A folding service stand for a 13 kg drone has two crossed legs, and this is the rear one. It turns at mid-length on an M8 bolt that runs in a welded bush, 14 mm outside and 22 long. Each end sits in a nylon tee with a socket 22.3 mm square, whose floor lies 15 mm short of the axis of the bar that the tee holds. The bars' axes are 468 mm from the pivot. A steel locking disc, 2.5 mm thick, is welded to the side that faces the other leg. Open, the leg stands 27° from upright, and its upper bar carries 150 N. It lives in vans and on wet grass; 100 are needed a year.

Square tube can't turn in its socket and gives the disc a flat side to be welded to. I saw it from S235 tube, 22 x 22 x 1.2 mm, which welds easily. It is 906 mm long, from socket floor to socket floor.

The load acts 468 x sin 27° = 212 mm beside the pivot, so the leg bends by 150 x 212 = 32 N m there. The pivot hole goes through the two side walls, near the line of no bending stress, and about 570 mm³ remain. That gives 56 MPa against a yield of 235.

The hole is 14.2 mm, a close fit for the bush. Its outer edges have a 0.8 mm chamfer to hold the weld, which can then be dressed flush so that disc and leg lie flat. Powder coating follows the welding.

The part in OpenSCAD (millimetres):

```openscad
// Rear stand leg.

$fn = 96;

STAND_ARM = 468;
STAND_TUBE = 22;
STAND_WALL = 1.2;
TEE_SEAT = 15;
BUSH = [14, 9];  // crush tube in a leg
WELD_CHAMFER = 0.8;
LEG_HALF = STAND_ARM - TEE_SEAT;
eps = 0.01;

module rounded_square(size, r) {
    offset(r = r)
        square(size - 2 * r, center = true);
}

// runs along Y, as the pivot bolt does
module bush_bore() {
    r = BUSH[0] / 2 + 0.1;
    face = STAND_TUBE / 2;
    rotate([90, 0, 0])
        rotate_extrude()
            polygon([
                [0, -face - eps],
                [r + WELD_CHAMFER + eps, -face - eps],
                [r, -face + WELD_CHAMFER],
                [r, face - WELD_CHAMFER],
                [r + WELD_CHAMFER + eps, face + eps],
                [0, face + eps]
            ]);  // the bushes' welds are dressed flush
}

module stand_leg() {
    difference() {
        linear_extrude(2 * LEG_HALF, center = true)
            difference() {
                rounded_square(STAND_TUBE, 2);
                rounded_square(STAND_TUBE - 2 * STAND_WALL, 2 - STAND_WALL);
            }
        bush_bore();
    }
}

stand_leg();
```
